Rubber blocks at the ends of a robot arm's travel need something firm to be moulded onto and screwed down by. Each block has a foot of 80 × 90 mm, with a 16 mm bore through its middle for the head of an M8 screw. The piece lies between the rubber and a flat cast-iron seat of about 90 × 98 mm, which has one M8 thread, 18 mm deep, under the bore. A hit presses with up to 47 kN, spread over the rubber. Dust and some damp are normal, and 1,200 are used a year.

The iron seat backs the whole piece, so 47 kN only squeezes it: about 7 MPa over the rubber's foot. Mild steel is ample, and rubber bonds to it well.

I cut it by laser from 8 mm S235 at 84 × 94 mm. That leaves a 2 mm rim round the rubber, on which the mould can close, and still stays inside the seat. The corners have an 8 mm radius like the rubber's.

One 9 mm hole in the middle takes the screw, whose head bears on the steel at the bottom of the rubber's bore. An M8 × 20 then reaches 12 mm into the iron. The piece is tumbled to take off the cut edge, and zinc-plated.

CAD program (FreeCAD, mm):

```python
"""Buffer back."""

import FreeCAD as App
import Part
from FreeCAD import Vector

CLEAR = {3: 3.2, 4: 4.5, 5: 5.5, 6: 6.6, 8: 9, 10: 11, 12: 13.5, 16: 17.5, 20: 24, 24: 26}
BUFFER = (80, 90, 40)
BUFFER_RIM = 2
BUFFER_BACK_T = 8


def centred(size, thickness, radius):
    """A centred block on z = 0 with round upright edges."""
    block = Part.makeBox(size[0], size[1], thickness, Vector(-size[0] / 2, -size[1] / 2, 0))
    upright = [e for e in block.Edges if e.BoundBox.ZLength > thickness / 2]
    return block.makeFillet(radius, upright)


def flat_plate(plate, thickness, *hole_sets):
    """A plate on z = 0 with sets of through holes (diameter, places)."""
    for diameter, places in hole_sets:
        for x, y in places:
            plate = plate.cut(Part.makeCylinder(diameter / 2, thickness + 2, Vector(x, y, -1)))
    return plate


def buffer_plate(size, *hole_sets):
    plate = centred([side + 2 * BUFFER_RIM for side in size[:2]], BUFFER_BACK_T, 8)
    return flat_plate(plate, BUFFER_BACK_T, *hole_sets)


result = buffer_plate(BUFFER, (CLEAR[8], [(0, 0)]))
Part.show(result)
```
